How do we get from a cast elbow to a thin forearm tube? That's this part. z = 0 is the mouth of the elbow's socket, z outwards.

The socket is Ø130, 19 deep, with a Ø146 rim. Sixteen countersunk M5 screws come in radially, 10 mm below the mouth. The tube is 6061, Ø84 x 5, and starts at z = 20. You may have its bore opened by up to 0.5 mm on the radius over whatever length you need. Three cables, a 6 mm bundle, pass through the middle.

The joint carries 280 Nm of bending with the arm held level, and up to 700 Nm at the motor's peak. It must not loosen over years of two-shift work, and the tube should not lose its temper. Outside surfaces are visible. 100 a year.

Welding would soften the tube beside the seam, so the collar is bonded into it. It is turned from 6061-T6 hollow bar.

The lap is 80 mm long at about Ø75. Shear in the bond is 280,000 / (π × 37.4² × 80) = 0.8 MPa standing and 2.0 at peak. A 6 mm land at the root and the lap's tip centre the collar in a stepped tube bore, which keeps the adhesive 0.17 mm thick between them. The lap thins to 2 mm at its tip over the last 30 mm, so the bond does not peel there.

The spigot is Ø129.96, 18.5 long and 12 mm thick, with sixteen M5 threads. A Ø146 disc meets the rim and blends into the tube's diameter by a 13 mm radius. The disc is the most stressed place: as a cantilever 8 mm thick, from the rim at 69 mm radius to the spigot's bore at 53, it sees about 280,000 / (π × 69 × 53) × 16 × 6 / 8² = 37 MPa standing and 91 at peak. The bore is Ø64, ample for the cables.

The model, in CadQuery:

```python
"""Forearm collar."""

import math
import cadquery as cq

# the elbow's sizes
neck = 146  # diameter of the output neck and of the side stub
socket = 130
socket_depth = 19
rim_count = 16
rim_screw = (5, 16)
rim_at = 10  # radial screws from the socket's mouth
cup = 106
SLIP = 0.04
LEAD_IN = 0.6

FORE_TUBE = (84, 5)
COLLAR_DISC, COLLAR_FLARE = 6, 14
COLLAR_LAP, LAP_LAND, LAP_TAPER, BOND_LINE = 80, 6, 30, 0.15
TUBE_SKIM = 0.5  # bored out of each tube end


def polar(radius, degrees):
    return radius * math.cos(math.radians(degrees)), radius * math.sin(math.radians(degrees))


def radial_ring(d, count, z):
    """Places round a cylinder about z, half a pitch off its x."""
    angles = [360 * (k + 0.5) / count for k in range(count)]
    return [cq.Plane(origin=(*polar(d / 2, a), z), xDir=(0, 0, 1), normal=(*polar(1, a), 0)) for a in angles]


def lap_seats(tube):
    """Radii of the two steps in a tube's end. The collar is centred by a short land in each, and the bond line lies between the lands."""
    mouth = tube[0] / 2 - tube[1] + TUBE_SKIM
    return mouth, mouth - BOND_LINE


def collar_section(tube):
    """A spigot for the elbow's socket, a disc that blends into the tube, and the lap, which thins toward its tip so that the bond doesn't peel; z = 0 is the socket's mouth.
    With 30 kg at full reach the bonds carry 0.8 MPa, and under 2 MPa at the joints' peak torques."""
    r, rim, inner, top = tube[0] / 2, neck / 2, cup / 2, COLLAR_DISC + COLLAR_FLARE
    spigot, end, tip, bore = socket / 2 - SLIP / 2, 0.5 - socket_depth, top + COLLAR_LAP, r - 2 * tube[1]
    land, lap = (seat - SLIP / 2 for seat in lap_seats(tube))
    blend = COLLAR_FLARE - 1
    return (
        cq.Workplane("XZ")
        .moveTo(inner, end + 0.5)
        .lineTo(inner + 0.5, end)
        .lineTo(spigot - LEAD_IN, end)
        .lineTo(spigot, end + LEAD_IN)
        .lineTo(spigot, 0)
        .lineTo(rim - 0.3, 0)
        .lineTo(rim, 0.3)
        .lineTo(rim, COLLAR_DISC - 1.5)
        .lineTo(rim - 1.5, COLLAR_DISC)
        .lineTo(r + blend, COLLAR_DISC)
        .tangentArcPoint((r, COLLAR_DISC + blend), relative=False)
        .lineTo(r, top - 0.3)
        .lineTo(r - 0.3, top)
        .lineTo(land, top)
        .lineTo(land, top + LAP_LAND)
        .lineTo(lap, top + LAP_LAND + LEAD_IN)
        .lineTo(lap, tip - LEAD_IN)
        .lineTo(lap - LEAD_IN, tip)
        .lineTo(lap - 2, tip)
        .lineTo(bore, tip - LAP_TAPER)
        .lineTo(bore, 0)
        .lineTo(inner, -2)
        .close()
    )


end = collar_section(FORE_TUBE).revolve(360, (0, 0, 0), (0, 1, 0))
for place in radial_ring(socket, rim_count, -rim_at):
    end = end.cut(cq.Workplane(place).circle(rim_screw[0] / 2).extrude(-((socket - cup) / 2 + 0.5)))

result = end
```
